Thirty-six small springs return the ring piston of a rotary table's clamp, and this part is the fixed abutment that they push against. It fastens to the clamp casing's front face, the datum, which is flat from 153 to 198 mm diameter; the 6 mm springs stand on a 216 mm circle, beyond that face, and bear in its plane. The piston's 225 mm bore slides round the part, a 150 mm shaft turns inside it, and the nearest clamp disc stands 4.6 mm in front. With the clamp closed the springs push forward with 36 × 20.4 N/mm × 2.3 mm = 1.7 kN. All of it runs in oil, and 50 clamps are built a year.

The springs stand outside the casing's face, so the abutment has to overhang: a flat ring, turned from C45, 166 mm in the bore and 223 outside. That carries the full width of the springs, which reach 222 mm, and clears the piston by 1 mm all round.

Thickness is limited by the disc 4.6 mm in front; 4 mm leaves 0.6. It is enough. The springs pull 16 mm outside the screw circle, and between the countersinks about 524 mm of circumference resists: 6 × 1,690 × 16 / (524 × 4²) = 19 MPa.

Six M4 screws on a 184 mm circle hold it, within the casing's flat face. They are countersunk, since even a button head, 2.2 mm high, would strike the disc pack.

CAD program (FreeCAD, mm):

```python
"""Retaining ring. Z is its axis and points back to the casing, whose front face lies at z = 100."""

import FreeCAD as App
import Part
from FreeCAD import Vector
from math import cos, radians, sin

PZ = Vector(0, 0, 1)


def circle_of(count, diameter, z, start=0.0):
    """Evenly spaced places on a bolt circle about Z."""
    angles = [radians(start + 360 * k / count) for k in range(count)]
    return [Vector(diameter / 2 * cos(a), diameter / 2 * sin(a), z) for a in angles]


CLEARANCE = {3: 3.4, 4: 4.5, 5: 5.5, 6: 6.6, 8: 9, 10: 11, 12: 13.5, 16: 17.5}
SPRING_SEAT = 100
RETAINING_RING_BORE = 166
RETAINING_RING_D = 223
RETAINING_RING_T = 4
RETAINING_RING_SCREWS = circle_of(6, 184, SPRING_SEAT - RETAINING_RING_T)


def countersunk(shape, places, way, d, through):
    """Cut screw holes along way, each with a 90 degree countersink at its place."""
    sink = 1.12 * d
    for p in places:
        shape = shape.cut(Part.makeCylinder(CLEARANCE[d] / 2, through, p, way))
        shape = shape.cut(Part.makeCone(sink, 0, sink, p, way))
    return shape


base = Vector(0, 0, SPRING_SEAT - RETAINING_RING_T)
ring = Part.makeCylinder(RETAINING_RING_D / 2, RETAINING_RING_T, base)
ring = ring.cut(Part.makeCylinder(RETAINING_RING_BORE / 2, RETAINING_RING_T, base))
ring = countersunk(ring, RETAINING_RING_SCREWS, PZ, 4, RETAINING_RING_T)

result = ring
Part.show(result)
```
